Closing the rear of a servo motor, this part holds the rear bearing, a resolver and two connectors, in splashing water, 6,000 a year. Measured rearward from its joint with the housing, it meets a 62.4 H7 bore 5 deep, M4 threads at (±30.1, ±16.8) and a 3 mm dowel at (14, 31.4) standing 4 out, a 32 x 10 bearing from −4 to 6 with a spring that needs 2.2 behind it, a resolver 36.83 h7 x 16.1 starting at 10 and clamped by M3 screws on a 44 circle, and a rear cover with a 54.4 spigot and M3 screws at (±16.8, ±30.1). Two 25.7 square connector bases sit 35 above the axis, 14 behind the joint and 15.7 to either side; twelve leads rise into them, five of them from the winding in front. The winding's three phase terminals stand inside the spigot, reach 27.5 from the axis and end 1.4 ahead of the joint. The earth lead starts at a lug, which an M3 screw holds on bare metal of this part. The bearing brings 43 N across and 110 N along.

Many seats and openings in one piece, 6,000 times a year, make this an A380 die casting, turned on both sides. A slide forms the platform.

The connector bases set the outside. They reach from 1.2 to 26.9 behind the joint and 28.6 to each side, so the shield is 29 long and its platform 62 wide.

A 3 mm web carries the resolver in a recess 1 deep, 36.83 H7, and the clamp screws beside it. The earth screw stands on the web too, where the turned face stays free of paint. Ahead of it, a hub holds the bearing in 32 H7. The spring's seat is at 8.2, which gives the 2.2 gap.

Two windows in the web let the winding's leads through. They reach out to the wall, so no ledge stands in the way, and the casting is tumbled to break its edges. Separate 13.5 mm holes lead up to the connectors. Machining cuts through the rims of windows and holes and leaves them sharp again, so they are deburred after it, before any lead goes in.

The spigot has a groove 1.2 deep, which squeezes a 1.5 mm O-ring by a fifth. The dowel lies off every screw pattern, so the shield fits one way only.

The model, in build123d:

```python
"""Rear shield."""

import functools
import math
from build123d import *

FRAME = 70
HOUSING_L = 137.5  # from the motor's mounting face to the joint, which is z = 0 here; sizes that end in _AT are taken from the mounting face too
FLAT_W = 40
BARREL_D = 69
DRAFT = 1
LEAD_IN = 0.4
MOUTH_D = 62.4
RIB_T = 2.5
CORE_DRAFT, CAST_R = 2.5, 0.8
SCREW_FAR, SCREW_NEAR = 30.1, 16.8  # rear screws stand in the corners of the flats
SHIELD_SCREWS = [(i * SCREW_FAR, j * SCREW_NEAR) for i, j in ((1, 1), (-1, 1), (-1, -1), (1, -1))]
COVER_SCREWS = [(i * SCREW_NEAR, j * SCREW_FAR) for i, j in ((1, 1), (-1, 1), (-1, -1), (1, -1))]
DOWEL, DOWEL_D, DOWEL_L, DOWEL_IN, DOWEL_REAMING = (14, 31.4), 3, 8, 4, 0.1  # off every pattern of holes, so the rear shield goes on one way only
REAR_OD = 32
REAR_W = 10
REAR_BEARING_AT = 133.5
SPRING_GAP = 2.2
GROOVE_W = 2
GROOVE_DEPTH = 1.2
SLIP = 0.04
RESOLVER_AT = 147.5
RESOLVER_D = 36.83
RESOLVER_SEAT = 1
CLAMP_CIRCLE = 44
CLAMP_SCREWS = [(0, CLAMP_CIRCLE / 2), (0, -CLAMP_CIRCLE / 2)]
EARTH_R = 23
EARTH_ANGLE = 205
SHIELD_L, PLATFORM_W = 29, 62
SPIGOT_L, SPIGOT_BORE, SPIGOT_LAND, SPIGOT_FLARE = 4.5, 56.6, 1.2, 1  # the flare leads the spigot over the phase terminals
SHIELD_HUB_D, SHIELD_HOLE_D, SHIELD_ROOM_D = 38.5, 23, 54.4
SPRING_SEAT_Z = REAR_BEARING_AT - HOUSING_L + REAR_W + SPRING_GAP
RESOLVER_Z = RESOLVER_AT - HOUSING_L
WEB_Z, WEB_T = RESOLVER_Z + RESOLVER_SEAT, 3
WINDOWS, WINDOW_IN_R, WINDOW_OUT_R = [(50, 50), (142, 74)], 20.4, 27.7  # middle and arc; they reach out to the wall, so that the leads bend over no ledge
SHIELD_RIBS, BOSS_D, BOSS_Z = (0, 238, 315), 6, 2.5
M4_SEAT_Z = 21.5
M4_HOLE_D = 4.5
M4_SINK_D = 7.5
M3_THREAD_L = 5.75
M3_DRILL_L = 6.5
WINDOW_R = (WINDOW_IN_R + WINDOW_OUT_R) / 2
LEAD_HOLE_D = 13.5
LEAD_HOLE_END = 15
DOWEL_HOLE_D, DOWEL_HOLE_L = DOWEL_D + 0.1, DOWEL_L - DOWEL_IN + 0.4  # reamed
FRONT_CORES = [(place, 5, 17) for place in COVER_SCREWS[2:]]
REAR_CORES = [((side * x, y), diameter, depth) for x, y, diameter, depth in ((25.7, 23.9, 5.8, 22), (10.5, -30, 4, 12)) for side in (-1, 1)]
COVER_EAR_R = 4.7
SOCKET_AT, SOCKET_Y = 151.5, 15.7
BASE_HOLES = 19.8


def polar(radius, degrees):
    return radius * math.cos(math.radians(degrees)), radius * math.sin(math.radians(degrees))


def slope(length, degrees):
    return length * math.tan(math.radians(degrees))


EARTH_SCREW = polar(EARTH_R, EARTH_ANGLE)
BASE_SCREWS = [(i * BASE_HOLES / 2, j * BASE_HOLES / 2) for i in (-1, 1) for j in (-1, 1)]
UP = (Align.CENTER, Align.CENTER, Align.MIN)
DOWN = (Align.CENTER, Align.CENTER, Align.MAX)


def half_section(points):
    """The face that is revolved about Z, from (radius, z) corners."""
    with BuildSketch(Plane.XZ) as section:
        Polygon(*points, align=None)
    return section.sketch


def sector(inner, outer, arc, corner=0):
    """A piece of a ring, centred on +X."""
    with BuildSketch() as face:
        Circle(outer)
        Circle(inner, mode=Mode.SUBTRACT)
        Polygon((0, 0), polar(3 * outer, -arc / 2), polar(3 * outer, arc / 2), align=None, mode=Mode.INTERSECT)
        if corner:
            fillet([v for v in face.vertices() if abs(v.Y) > 0.01], corner)
    return face.sketch


def blind_hole(size, undersize, length, drill_l, point=118):
    """What a hole takes away, from z = 0 down, that is drilled under size and then tapped or reamed."""
    core = (size - undersize) / 2
    with BuildPart() as hole:
        revolve(half_section([(0, 0), (size / 2, 0), (size / 2, -length), (core, -length), (core, -drill_l), (0, -drill_l - slope(core, 90 - point / 2))]), Axis.Z)
    return hole.part


def spigot_outline(bore):
    """(radius, z) of a spigot for this bore, from its nose to the joint face at z = 0."""
    r = (bore - SLIP) / 2
    return [(r - LEAD_IN, -SPIGOT_L), (r, LEAD_IN - SPIGOT_L), (r, 0)]


def spigot_groove(bore):
    root = bore / 2 - GROOVE_DEPTH
    return half_section([(root, -SPIGOT_LAND), (bore / 2, -SPIGOT_LAND), (bore / 2, -SPIGOT_LAND - GROOVE_W), (root, -SPIGOT_LAND - GROOVE_W)])


def shield_outline():
    """At the rear face: the housing's section with a boss at each screw and the sockets' platform."""
    half = FRAME / 2
    with BuildSketch() as outline:
        Circle(BARREL_D / 2 + 0.3)
        RectangleRounded(FRAME, 2 * (SCREW_NEAR + half - SCREW_FAR), half - SCREW_FAR)
        RectangleRounded(2 * SCREW_NEAR + 2 * COVER_EAR_R, FRAME, 3)
        with Locations((0, SCREW_NEAR)):
            Rectangle(PLATFORM_W, FLAT_W + 2, align=(Align.CENTER, Align.MIN))
        fillet([v for v in outline.vertices() if SCREW_NEAR + 3 < abs(v.Y) < half - 4], 1.5)
    return outline.sketch


@functools.cache
def shield_skin(stock=0):
    """The die parts at the rear face; the platform's top is machined square."""
    with BuildPart() as skin:
        with BuildSketch(Plane.XY.offset(SHIELD_L + stock)):
            add(shield_outline())
        extrude(amount=-SHIELD_L - 2 * stock, taper=DRAFT)
        split(bisect_by=Plane.XZ.offset(-FRAME / 2 - stock))
    return skin.part


@functools.cache
def shield_pockets():
    """What the die cores out from the front: the room round the hub, less ribs and bosses, and two windows for the leads."""
    top, floor = -SPIGOT_L - 1, WEB_Z - WEB_T
    inner, outer, lean = SHIELD_HUB_D / 2, SPIGOT_BORE / 2, slope(BOSS_Z - top, CORE_DRAFT)
    with BuildPart() as pockets:
        with BuildSketch(Plane.XY.offset(BOSS_Z)) as openings:
            Circle(outer - lean)
            Circle(inner + lean, mode=Mode.SUBTRACT)
            with Locations(*[Rot(0, 0, a) * Pos(outer, 0) for a in SHIELD_RIBS]):
                Rectangle(outer, RIB_T, mode=Mode.SUBTRACT)
            with Locations(*[Rot(0, 0, math.degrees(math.atan2(y, x))) * Pos(outer, 0) for x, y in WEB_SCREWS]):
                Rectangle(outer, BOSS_D, mode=Mode.SUBTRACT)
            fillet(openings.vertices(), 1.5 * CAST_R)
        extrude(amount=floor - BOSS_Z, taper=CORE_DRAFT)
        fillet(pockets.edges().group_by(Axis.Z)[-1], CAST_R)
        revolve(half_section([(inner, top), (outer + SPIGOT_FLARE + 1, top), (outer, SPIGOT_FLARE - SPIGOT_L), (outer - lean, BOSS_Z), (inner + lean, BOSS_Z)]), Axis.Z)
        with BuildSketch(Plane.XY.offset(floor - 1)):
            for middle, arc in WINDOWS:
                add(Rot(0, 0, middle) * sector(WINDOW_IN_R, WINDOW_OUT_R, arc, 2))
        extrude(amount=WEB_T + 2, taper=CORE_DRAFT)
    return pockets.part


def lead_holes(stock=0):
    """From the platform down into the shield, one under each socket; they run out into the room and its windows with no floor."""
    depth = FRAME / 2 + stock - LEAD_HOLE_END
    with BuildPart() as holes:
        with Locations(*[Location((y, FRAME / 2 + stock, SOCKET_AT - HOUSING_L), (-90, 0, 0)) for y in (-SOCKET_Y, SOCKET_Y)]):
            Cone(LEAD_HOLE_D / 2 - slope(depth, CORE_DRAFT), LEAD_HOLE_D / 2 + slope(stock, CORE_DRAFT), depth, align=DOWN)
        Cylinder(WINDOW_R, SHIELD_L, align=UP, mode=Mode.SUBTRACT)
    return holes.part


def cored_holes(cores, face_z, inward, stock=0):
    with BuildPart() as holes:
        for place, diameter, depth in cores:
            with BuildSketch(Plane.XY.offset(face_z - inward * stock)):
                with Locations(place):
                    Circle(diameter / 2 + slope(stock, CORE_DRAFT))
            extrude(amount=inward * (depth + stock), taper=CORE_DRAFT)
        fillet([e for e in holes.edges().filter_by(GeomType.CIRCLE) if abs(e.center().Z - face_z) > 1], 0.5)
    return holes.part


REAR_SEAT = [(REAR_OD / 2 + LEAD_IN, -SPIGOT_L), (REAR_OD / 2, LEAD_IN - SPIGOT_L), (REAR_OD / 2, SPRING_SEAT_Z),
             (SHIELD_HOLE_D / 2, SPRING_SEAT_Z), (SHIELD_HOLE_D / 2, RESOLVER_Z)]
RESOLVER_ROOM = [(RESOLVER_D / 2, RESOLVER_Z), (RESOLVER_D / 2, WEB_Z - 0.3), (RESOLVER_D / 2 + 0.3, WEB_Z), (SHIELD_ROOM_D / 2, WEB_Z),
                 (SHIELD_ROOM_D / 2, SHIELD_L - 1), (SHIELD_ROOM_D / 2 + LEAD_IN, SHIELD_L)]
PLATFORM_SCREWS = [(y + dy, SOCKET_AT - HOUSING_L + dx) for y in (-SOCKET_Y, SOCKET_Y) for dx, dy in BASE_SCREWS]
WEB_SCREWS = [*CLAMP_SCREWS, EARTH_SCREW]

with BuildPart() as shield:
    add(shield_skin())
    revolve(half_section([(0, -SPIGOT_L), *spigot_outline(MOUTH_D), (0, 0)]), Axis.Z)
    revolve(spigot_groove(MOUTH_D), Axis.Z, mode=Mode.SUBTRACT)
    add(shield_pockets(), mode=Mode.SUBTRACT)
    revolve(half_section([(0, -SPIGOT_L), *REAR_SEAT, *RESOLVER_ROOM, (0, SHIELD_L)]), Axis.Z, mode=Mode.SUBTRACT)
    add([lead_holes(), cored_holes(FRONT_CORES, 0, 1), cored_holes(REAR_CORES, SHIELD_L, -1)], mode=Mode.SUBTRACT)
    with Locations(*[(x, y, SHIELD_L) for x, y in SHIELD_SCREWS]):
        CounterBoreHole(M4_HOLE_D / 2, M4_SINK_D / 2, SHIELD_L - M4_SEAT_Z, SHIELD_L)
    with Locations(*[(x, y, SHIELD_L) for x, y in COVER_SCREWS]):
        add(blind_hole(3, 0.5, M3_THREAD_L, M3_DRILL_L), mode=Mode.SUBTRACT)
    with Locations(Location((*DOWEL, 0), (180, 0, 0))):
        add(blind_hole(DOWEL_HOLE_D, DOWEL_REAMING, DOWEL_HOLE_L, DOWEL_HOLE_L + 0.6), mode=Mode.SUBTRACT)
    # Flat-bottomed, so that they stay clear of the sealed room
    with Locations(*[Location((x, FRAME / 2, z), (-90, 0, 0)) for x, z in PLATFORM_SCREWS]):
        add(blind_hole(3, 0.5, M3_THREAD_L, M3_DRILL_L, point=180), mode=Mode.SUBTRACT)
    with Locations(*[(x, y, WEB_Z) for x, y in WEB_SCREWS]):
        Cylinder(1.5, WEB_Z, align=DOWN, mode=Mode.SUBTRACT)

result = shield.part
```
